Twenty flat bars, 4 x 35 mm and 352 long, stand on edge 25 mm apart and keep stones out of a pump's suction box. They need a carrier that holds them and closes the box from below. The box is 624 x 380 mm outside. Its front and rear walls are 12 mm thick, with M6 threads in their lower edges, 184 mm to the front and rear of the middle, at 0 and 270 mm to each side. The bars run front to rear inside the box. Together the pumps draw 0.33 m³/s, which should enter at no more than 2.3 m/s. Silt and gravel scrape the underside. The carrier must come off for cleaning. Sixty a year.

Gravel would soon take paint off this face, so carrier and bars are stainless 304, passivated after welding. The carrier is a flat 3 mm sheet, laser-cut to 624 x 388 mm, which covers the box's walls.

Two windows of 596 x 160 mm leave three strips across the bars. The front and rear strips are 26 mm wide: they lie under the walls, take the six screws in 6.6 mm holes and reach 8 mm under each bar end for its weld. The middle strip is 16 mm wide and ties the bars at half length, so a wedged stone can't easily spread them.

With the bars' width taken off, 320 x 516 mm stays open. That is 0.165 m², and the water enters at 2.0 m/s.

CAD program (OpenSCAD, mm):

```openscad
// Screen.

$fn = 96;

BOX_X = 300;
BOX_L = 380;
BOX_T = 12;
SCREEN_T = 3;
SCREEN_SCREW_XS = [-270, 0, 270];
CLEAR_M6 = 6.6;
SIDES = [1, -1];  // front, rear

SCREEN_SCREWS = [for (x = SCREEN_SCREW_XS, y = SIDES) [x, y * (BOX_L - BOX_T) / 2]];

strip = 16;
edge = 2 * BOX_T + 2;

// Round holes, to be cut from a profile.
module holes(points, d) {
    for (p = points)
        translate(p)
            circle(d = d);
}

module rounded_rectangle(width, length, radius) {
    offset(r = radius)
        square([width - 2 * radius, length - 2 * radius], center = true);
}

module screen() {
    linear_extrude(SCREEN_T)
        difference() {
            rounded_rectangle(2 * (BOX_X + BOX_T), BOX_L + 8, 4);
            holes(SCREEN_SCREWS, CLEAR_M6);
            for (y = SIDES)
                translate([0, y * ((BOX_L + 8 + strip) / 2 - edge) / 2])
                    rounded_rectangle(2 * BOX_X - 4, (BOX_L + 8 - strip) / 2 - edge, 4);
        }
}

screen();
```
